At the rear of a tie-rod air cylinder, something must hold the rod's gland in its seat and take the pull of the tie rods. The gland's 85.94 mm collar lies flush with the face of a 139.7 mm square block, and its 79.34 mm boss stands 31.8 mm out from that face, where a stop on the rod meets it and must stay free to do so; four 12.7 mm tie rods on a 104.1 mm square end in nuts 19.05 mm across flats. At 10 bar the gland pushes outward with 3.8 kN, and 60 pieces are made a year.

The gland's push has to travel from a ring near the axis out to four nuts, so this is a plate in bending. I mill it from 6061-T6, 139.7 mm square to match the block.

At 15.9 mm thick, the weakest section is across the middle, where the bore leaves 60 mm of width. Half the push acts there on a lever of 25.6 mm: 49 Nm on 2,540 mm³ is 19 MPa. The boss still stands 15.9 mm proud for the stop.

The bore is 79.4 mm, a close fit on the boss, and overlaps the collar all round. After the 0.5 mm chamfer, 724 mm² of contact remains, so the collar presses with 5 MPa. The tie rod holes are 13.1 mm, loose enough that the bore alone sets the plate's position. Outline and bore are chamfered by 0.5 mm on both faces.

CAD program (OpenSCAD, mm):

```openscad
// End plate.

$fn = 192;

EDGE = 0.5;
SQUARE = 139.7;
PLATE_T = 15.9;
TIE_CLEAR = 13.1;
TIE_PITCH = 104.1;
BOSS_HOLE = 79.4;
TIE_AT = [for (x = [1, -1], y = [1, -1]) [x * TIE_PITCH / 2, y * TIE_PITCH / 2]];
eps = 0.01;

// Square plate with chamfered top and bottom edges.
module blank() {
    hull() {
        translate([-SQUARE / 2, -SQUARE / 2, EDGE])
            cube([SQUARE, SQUARE, PLATE_T - 2 * EDGE]);
        translate([-SQUARE / 2 + EDGE, -SQUARE / 2 + EDGE, 0])
            cube([SQUARE - 2 * EDGE, SQUARE - 2 * EDGE, PLATE_T]);
    }
}

// Through hole with a chamfer at each end.
module boss_hole() {
    r = BOSS_HOLE / 2;
    rotate_extrude()
        polygon([
            [0, -eps],
            [r + EDGE + eps, -eps],
            [r, EDGE],
            [r, PLATE_T - EDGE],
            [r + EDGE + eps, PLATE_T + eps],
            [0, PLATE_T + eps]
        ]);
}

// Through holes for the ties.
module tie_holes() {
    for (p = TIE_AT)
        translate([p[0], p[1], -eps])
            cylinder(d = TIE_CLEAR, h = PLATE_T + 2 * eps);
}

difference() {
    blank();
    boss_hole();
    tie_holes();
}
```
